Two carriages run on one vertical rail and must stay in line with each other. This part joins the ball block of a carriage to its level tool plate.

- Datum: the block's mounting face and the plate's upper face.
- Block: size 15, 34 mm wide, 61 mm long with its seals, with ground sides. Four M4 threads form a 26 mm square, centred 31 mm above the plate.
- Plate: its holes lie 5 mm in front of the block's face. Two of 5.5 mm are 8 mm each side of the middle, and two reamed to 5 mm are 20 mm each side.
- A fixed bracket is 65 mm above the plate at the top of the stroke.
- Load: up to 6.3 N m, tipping the plate up or down.
- Low moving mass is wanted.
- We need 120 a year.

Screws alone would leave each carriage free to shift within its clearance holes, so location is kept apart from clamping. Two lips, 2 mm deep, leave 0.15 mm of room round the block, whose ground side is set against one of them, the same one on both carriages. Two 5 mm dowels in the lower end place the plate. Groove and dowel holes are milled from one zero, so all carriages line up.

Aluminium keeps the moving mass low. The body is 62 x 54 mm and 10 mm thick over the block. It covers the block's length and stays 3 mm below the bracket.

Two M5 threads, 11 mm deep, clamp the plate. At about 6 kN each, the 10 mm wide joint stays closed up to 20 N m, three times the load. The four M4 heads are sunk in the front face.

CAD program (FreeCAD, mm):

```python
"""Riser. Its lips take a ball block, whose ground side is set against one of them, and its dowels a carriage plate, so that both carriages line up; origin in the middle of its seat on the block, x upward."""

import FreeCAD as App
import Part
from FreeCAD import Vector

BLOCK_W = 34
BLOCK_HOLES = 26
BLOCK_PLAY = 0.15
RISER_T, RISER_H, RISER_LIP, RISER_SCREW, RISER_DOWEL = 10, 62, 2, 8, 20
CARRIAGE_W = 54
PITCH = {3: 0.5, 4: 0.7, 5: 0.8, 6: 1, 8: 1.25, 10: 1.5, 12: 1.75}
CLEAR = {3: 3.4, 4: 4.5, 5: 5.5, 6: 6.6, 8: 9}
COUNTERBORE = {4: (8, 4.5), 5: (10, 5.5), 6: (11, 6.5), 8: (14, 8.5)}
DOWEL_GRIP = 0.02
NX = Vector(-1, 0, 0)
UP = Vector(0, 0, 1)
BOTH = (-1, 1)


def level(points, z):
    return [Vector(x, y, z) for x, y in points]


def block(x0, x1, y0, y1, z0, z1):
    return Part.makeBox(x1 - x0, y1 - y0, z1 - z0, Vector(x0, y0, z0))


def holes(shape, points, out, d, depth):
    """Holes into the face that looks along out."""
    return shape.cut([Part.makeCylinder(d / 2, depth, p, out * -1) for p in points])


def tapped(shape, points, out, d, depth):
    """Blind threads; the tap drill goes three pitches deeper."""
    shape = holes(shape, points, out, d, depth)
    return holes(shape, points, out, d - PITCH[d], depth + 3 * PITCH[d])


def counterbored(shape, points, out, d, through):
    shape = holes(shape, points, out, CLEAR[d], through)
    return holes(shape, points, out, *COUNTERBORE[d])


BLOCK_SCREWS = [(i * BLOCK_HOLES / 2, j * BLOCK_HOLES / 2) for i in BOTH for j in BOTH]

half = (BLOCK_W + BLOCK_PLAY) / 2
riser = block(-RISER_H / 2, RISER_H / 2, -CARRIAGE_W / 2, CARRIAGE_W / 2, -RISER_LIP, RISER_T)
riser = riser.cut(block(-RISER_H / 2, RISER_H / 2, -half, half, -RISER_LIP, 0))
riser = counterbored(riser, level(BLOCK_SCREWS, RISER_T), UP, 4, RISER_T)
riser = tapped(riser, [Vector(-RISER_H / 2, k * RISER_SCREW, RISER_T / 2) for k in BOTH], NX, 5, 11)
riser = holes(riser, [Vector(-RISER_H / 2, k * RISER_DOWEL, RISER_T / 2) for k in BOTH], NX, 5 - DOWEL_GRIP, 10)

result = riser.removeSplitter()
Part.show(result)
```
